At the end of a small hydraulic cylinder's rod, an eye turns on a fixed 10 mm dowel of 316 stainless steel as the joint of an underwater arm swings through some 95°. The rod ends in an M8 stud 10 mm long, and its shoulder stands 22 mm from the dowel's axis; the fork round the eye is 13 mm wide and leaves 15 mm of room about the axis. Relief valves limit the force to 4.9 kN pushing and 3.8 kN pulling, seawater and silt reach the joint, and 36 eyes are needed a year.

The joint is slow, heavily loaded and wet. Phosphor bronze runs directly on the stainless dowel, so the eye needs no bush, and its whole width bears: 4,900 / (10 x 12) = 41 MPa.

It is milled from bar. At 12 mm wide it has 1 mm of play in the fork. The head has a radius of 10 mm, which leaves 5 mm of metal on each side of the hole. The pull loads those sides with 3,800 / 120 = 32 MPa.

The flanks taper to a 13 mm neck, close to the size of the rod's shoulder. The M8 hole is tapped from that end. Its drill stops just short of the dowel's hole, which gives the thread all the depth the 22 mm allow.

The dowel's hole is reamed to 10.03 mm for a running fit.

The part in OpenSCAD (millimetres):

```openscad
// Rod eye.

$fn = 96;

LUG_PIN_D = 10;
EYE_R = 10;
EYE_W = 12;
EYE_L = 22;
TAP_D = 8;
TAP_PITCH = 1.25;
TAP_DEPTH = 11.7;
EPS = 0.01;

// A blind tapped hole that goes up from the origin, with its core drill and drill point.
module tap_blind(d, depth, pitch) {
    core_d = d - pitch;
    core_depth = depth + 2 * pitch;
    rotate_extrude()
        polygon([
            [0, -EPS],
            [d / 2, -EPS],
            [d / 2, depth],
            [core_d / 2, depth],
            [core_d / 2, core_depth],
            [0, core_depth + 0.3 * core_d]
        ]);
}

// The outline round the eye and its shank, cut flat at the shank's end.
module outline() {
    intersection() {
        hull() {
            circle(EYE_R);
            translate([0, -EYE_L]) circle(EYE_W / 2 + 0.5);
        }
        translate([-EYE_R - 1, -EYE_L])
            square([2 * EYE_R + 2, EYE_L + EYE_R + 1]);
    }
}

difference() {
    rotate([90, 0, 0])
        linear_extrude(EYE_W, center = true)
            outline();

    // reamed pin hole
    rotate([90, 0, 0])
        cylinder(d = LUG_PIN_D + 0.03, h = EYE_W + 2 * EPS, center = true);

    // rod thread
    translate([0, 0, -EYE_L])
        tap_blind(TAP_D, TAP_DEPTH, TAP_PITCH);
}
```
